Requirements for the bar through which a mobile robot takes its charge when it backs up to a dock:
- Fixed on an insulating base 100 × 32 mm by two M5 countersunk screws 56 apart; the one nearer the robot's middle also carries the whole current to the lead behind
- Touched by one sprung contact of the dock, at its middle; the robot stops up to 10 mm off to either side
- 9 A at 48 V for hours, several times a week
- No screw head may stand in the contact's way
- Indoor air, dust, damp cloths
- Wears by rubbing, so it is a spare part

What matters is a low resistance at the touching face over years, so the bar is copper, nickel plated against tarnish. Its own section, 16 × 5 = 80 mm², is far more than 9 A needs.

The thickness comes from the screws. An M5 countersunk head needs 2.9 mm of depth, and 5 mm leaves 2 mm of straight hole below it. The heads sink flush, so the dock's contact can slide across them.

Between the two heads 45 mm of clean face remains, against the 20 mm that the robot's stopping error asks for. The bar is 80 long, which puts 12 mm of copper beyond each screw's axis, 6.4 mm beyond its head, and keeps it within the base on all sides.

It is sawn from flat stock and drilled, so a spare costs little.

CAD program (FreeCAD, mm):

```python
"""Charging contact."""

import FreeCAD as App
import Part
from FreeCAD import Vector

SIDES = (1, -1)  # the bar's two ends
CLEAR = {3: 3.4, 4: 4.5, 5: 5.5, 6: 6.6, 8: 9, 10: 11}  # ISO 273 clearance holes
SUNK = 2.24  # head of an ISO 10642 screw, in diameters
CONTACT = (80, 16, 5)
CONTACT_SCREWS = 56
CONTACT_HOLES = [(s * CONTACT_SCREWS / 2, 0) for s in SIDES]

length, width, height = CONTACT
contact = Part.makeBox(length, width, height, Vector(-length / 2, -width / 2, 0))

sink = SUNK * 5 / 2  # radius, and depth to the tip of the 90 degree cone
for x, y in CONTACT_HOLES:
    hole = Part.makeCylinder(CLEAR[5] / 2, height + 2, Vector(x, y, -1))
    head = Part.makeCone(0, sink, sink, Vector(x, y, height - sink))
    contact = contact.cut(hole).cut(head)

result = contact.removeSplitter()
Part.show(result)
```
